- Hooks the upper front of a tall, thin body shell to a robot's frame, where a visible screw isn't wanted.
- Datum: axis of an upright peg, on the top face of the plate that carries it.
- Peg: 7.1 mm across, 12 mm tall.
- Plate: its edge lies 8 mm outward of the peg.
- Shell: ABS, inside radius 213.1 mm, its inner face 21.1 mm outward of the peg's axis.
- The shell is held about 13 mm high, moved in and let down over the peg by feel; the peg can't be seen.
- Load: someone tugging at the shell's edge. Screws elsewhere carry the rest.
- 300 a year, for left and right alike.

The shell comes down from above, so a block with an upright hole is all the hook that's needed. Printing in PA12 gives the curved face without a tool, and the symmetrical shape serves both sides.

The block is 20 mm wide and 16 high, 4 more than the peg. Its outer face has a radius of 213.0 mm, which leaves 0.1 for adhesive over 320 mm². From there it reaches 29 mm inward, 8 past the peg's axis.

The hole is 7.5 mm, 0.2 of play all round: close enough to hold the shell's edge in line, loose enough to drop on. Since the fitter works blind, its lower mouth opens to 9.5 mm at 90 degrees and finds the peg. Inward of the hole, 4.25 mm of nylon resists an outward tug. The underside rests on the plate, so the block also sets the shell's height.

The part in OpenSCAD (millimetres):

```openscad
// Shell block.

$fn = 96;

BODY_R = 213;
GLUE = 0.1;
SHELL_IN = BODY_R + GLUE;
HOLD_R = 192;
PEG_D = 7.1;
HIGH = 16;
eps = 0.01;

// A block whose face at the origin fits the inside of a cover of radius r; it lies toward -y.
module bonded_block(r, deep, high, wide = 20, corner = 3) {
    linear_extrude(high)
        intersection() {
            translate([0, -r])
                circle(r - GLUE, $fn = 1440);
            offset(r = corner)
                translate([corner - wide / 2, corner - deep])
                    square([wide - 2 * corner, 2 * (deep - corner)]);
        }
}

// A through hole with a 90 degree countersink that opens at z = 0.
module countersunk_hole(r, sink_r, high) {
    rotate_extrude()
        polygon([
            [0, -eps],
            [sink_r + eps, -eps],
            [r, sink_r - r],
            [r, high + eps],
            [0, high + eps]
        ]);
}

difference() {
    bonded_block(SHELL_IN, SHELL_IN - HOLD_R + 8, HIGH);
    translate([0, HOLD_R - SHELL_IN, 0])
        countersunk_hole(PEG_D / 2 + 0.2, PEG_D / 2 + 1.2, HIGH);
}
```
